This part is the spine of a fork comb that lifts cut sheet off a table: 39 tines, 20 mm wide and 75 mm apart, are fixed under it and reach 840 mm to one side. Two hangers 40 mm wide hold it from above; measured from the middle of the row of tines, they stand at 480 mm on one side and 980 mm on the other, or at 546 and 1046 mm on the opposite comb, which uses the same part. The comb carries 250 kg of sheet, centred 505 mm from the spine, plus about 60 kg of its own weight. The tool works indoors over two shifts, and 40 are needed a year.

The sheet lies to one side, so the tines twist the bar as well as bend it. A closed tube is the only light section that resists both. I use 40 x 40 x 4 mm, as wide as the hangers, and 2950 mm long, which leaves 40 mm beyond the outer tines for their welds.

The worst place is the hanger at 480 mm, with 995 mm of bar beyond it. There the load gives about 510 N m of bending and 480 N m of twist: 92 and 46 MPa, or about 120 MPa combined, half of S235's yield.

Stiffness is the price of the slim bar. At full load the end sags 5 to 12 mm, depending on how firmly the hangers hold it, and the twist lowers the last tine tips by a further 13 mm. This should be tested with real cut work.

The tube is sawn square, with no holes, so one part fits both combs.

The model, in build123d:

```python
"""Comb bar."""

from collections import namedtuple
from build123d import *

Stock = namedtuple("Stock", "kind w h wall", defaults=(0, 0))
TOOL_L = 2950
FORK_TUBE = Stock("box", 40, 40, 4)


def section(stock):
    """The section of a stock bar, across x. An angle has its heel on the axis."""
    with BuildSketch(Plane.YZ) as sketch:
        if stock.kind == "box":
            RectangleRounded(stock.w, stock.h, 2 * stock.wall)
            RectangleRounded(stock.w - 2 * stock.wall, stock.h - 2 * stock.wall, stock.wall, mode=Mode.SUBTRACT)
        elif stock.kind == "rect":
            Rectangle(stock.w, stock.h)
        elif stock.kind == "angle":
            Rectangle(stock.w, stock.wall, align=Align.MIN)
            Rectangle(stock.wall, stock.h, align=Align.MIN)
        else:
            Circle(stock.w / 2)
            if stock.wall:
                Circle(stock.w / 2 - stock.wall, mode=Mode.SUBTRACT)
    return sketch.sketch


with BuildPart() as part:
    extrude(section(FORK_TUBE), amount=TOOL_L / 2, both=True)

result = part.part
```
